We need the centre piece of a universal joint between a gearbox shaft and a mixer drum. All sizes are from the joint's centre.

The shaft end is 27.7 mm in diameter, reaches 16 mm past the centre and has a 12.1 mm cross hole. The drum carries two lugs, inner faces 43.5 mm either side, 9.5 mm thick, bored 12.2 mm. Its end face is 22.2 mm away.

The pivots are bought shoulder screws, 12 mm in diameter with M10 threads 16 mm long: one with a 60 mm shoulder through the shaft, two with 20 mm shoulders through the lugs.

Torque reaches 620 N m both ways. The drum must be free to lift at least 15 degrees on the lugs. On the shaft's pivot the swing must stop between 8 and 11 degrees, so that a pushed drum falls back onto its rollers. Annual quantity: 2,000.

The lugs set the length: 86 mm leaves 0.5 mm at each end. The block is sawn from C45 bar, 57.15 × 28.575 mm, then milled, drilled and tapped.

A through slot, 33 × 28 mm, takes the shaft. It is close on the sides where the long screw passes and 2.65 mm clear on the others, which stops the swing at 9.6 degrees. The block's thickness lets the drum lift 17.5 degrees before its end face touches.

The long screw's nut clamps it across the block through washers, so the shaft rocks on the shoulder and the block's 12.1 mm holes do not wear. At 620 N m each 14.6 mm wall bears at most 620 / 0.028 = 22.1 kN, or 127 MPa.

Each short screw's shoulder sits 9.5 mm deep in a 12.03 mm socket, ahead of the M10 thread. The socket takes the bending and the thread only holds. Zinc plating, masked at the fits, keeps rust off.

CAD program (CadQuery, mm):

```python
"""Joint block. Swings on the cross pin (along y) and between the lugs (along x)."""

import cadquery as cq

BLOCK_W, BLOCK_H, BLOCK_T, BLOCK_SLOT = 86, 57.15, 28.575, (33, 28)
SHOULDER_M = 10
PIN_HOLE = 12.1
SOCKET_D, SOCKET_DEPTH = 12.03, 9.5  # the shoulder sits in the block, so that the thread takes no bending

block = (
    cq.Workplane("XY")
    .box(BLOCK_W, BLOCK_H, BLOCK_T)
    .faces(">Z").workplane(origin=(0, 0, 0))
    .slot2D(*BLOCK_SLOT)
    .cutThruAll()
    .faces(">Y").workplane(origin=(0, 0, 0))
    .hole(PIN_HOLE)
    .faces(">X").workplane(origin=(0, 0, 0))
    .cboreHole(SHOULDER_M, SOCKET_D, SOCKET_DEPTH)
    .faces("<X").workplane(origin=(0, 0, 0))
    .cboreHole(SHOULDER_M, SOCKET_D, SOCKET_DEPTH)
)

result = block
```
